Job: lead a bundle of loose wires out of a hollow tube and through the circuit board above it, in a robot joint that turns up to a full turn either way. The wires wind about each other as it turns, and must never touch the board's edge or a metal rim.

Zero is the tube's end. The tube is 30 mm outside; its bore is 27 for the last 13 mm and 26.5 below. It turns with the part, while the board stands still. The board's underside is at +2.4, it is 1.6 thick, and its hole is 31 across. A metal tongue that holds the wires hangs down to +6.5. The bundle is about 8 mm thick and its plugs, up to 15 × 8 mm, have to pass one by one. The part must not be able to climb out in service. The board goes on last. 800 a year.

Wires will slide on this part for its whole life, so I choose acetal: slippery, insulating and quick to turn from rod.

The lower 12 mm is a plug of 27.1 mm, pressed into the 27 mm bore. A press fit in plastic can relax, so I don't rely on it alone. A collar 34 mm across and 1.6 thick rests on the tube's end, and because the board's hole is only 31, the board traps it. The collar stays 0.8 below the board and doesn't rub.

Through the hole the liner is 29.5 across, which leaves 0.75 all round for turning. It ends at +6, 2 mm above the board, so the wires can't reach the hole's edge, and 0.5 short of the tongue.

The bore is 24 mm, and a 15 × 8 plug is 17 corner to corner, so it passes easily. Both ends of the bore are chamfered, the upper one more, since the wires bend there.

CAD program (FreeCAD, mm):

```python
"""Large liner. z = 0 is the output face of the joint's housing; the tube's end, the brief's zero, is at z = 152.1."""

import math
import FreeCAD as App
import Part
from FreeCAD import Vector

EDGE = 0.5  # lead-in chamfer
COUPLING_LENGTH = 20
BOARD = 1.6
PILLAR = 6
BOARD_HOLE = 31
BRAKE_PLATE, PLATE_PILOT = 6.5, 3
CARRIER_FLOOR, CARRIER_RIM, PLATEAU = 4, 3.5, 3  # room over the code rings, then two thicknesses
LINER_GRIP, LINER_COLLAR = 12, 1.6

# The large joint
gap = 4
ring_w, race_w, hat = 22, 28, 4
web, plate, iron, turns = 15, 6, 30, 7
brake_h = 24
tube_bore = 27
tube_seat = 30

# The stations of its stack, worked out along z
flange_z = -(gap + COUPLING_LENGTH)
ring_z = flange_z + web
race_z = ring_z + ring_w + 1
hat_z = race_z + race_w
plate_z = hat_z + hat
shoulder_z = plate_z + plate
iron_z = shoulder_z + 1 + turns
rear_z = iron_z + iron + turns + PLATE_PILOT + 1
brake_z = rear_z + BRAKE_PLATE
brake_end = brake_z + brake_h
hub_z = brake_end + 1  # where the motor's code ring starts, a shim above the end of the flats
code_z = hub_z + 8.5
floor_z = code_z + CARRIER_FLOOR
pillar_z = floor_z + CARRIER_RIM
plateau_z, drive_z = pillar_z + PLATEAU, pillar_z + PILLAR
tube_end = plateau_z + 0.6


def chamfered(corners):
    """A half section from corners (r, z) or (r, z, chamfer)."""
    points = []
    for before, (r, z, *size), after in zip(corners[-1:] + corners, corners, corners[1:] + corners[:1]):
        if size and size[0]:
            for other in (before, after):
                step = size[0] / math.hypot(other[0] - r, other[1] - z)
                points.append(Vector(r + (other[0] - r) * step, 0, z + (other[1] - z) * step))
        else:
            points.append(Vector(r, 0, z))
    return points


def liner_section():
    """The harness's grommet through the drive board, under which its collar is caught."""
    bore, plug, outside, top = tube_bore / 2 - 1.5, tube_bore / 2 + 0.05, tube_seat / 2 - 0.25, drive_z + BOARD + 2
    collar, z0, z1 = BOARD_HOLE / 2 + 1.5, tube_end, tube_end + LINER_COLLAR
    return chamfered([(bore, z0 - LINER_GRIP, 0.4), (plug, z0 - LINER_GRIP, EDGE), (plug, z0), (collar, z0, 0.3), (collar, z1, 0.3), (outside, z1), (outside, top, 0.4), (bore, top, 0.8)])


points = liner_section()

section = Part.Face(Part.makePolygon(points + points[:1]))
result = section.revolve(Vector(0, 0, 0), Vector(0, 0, 1), 360)
Part.show(result)
```
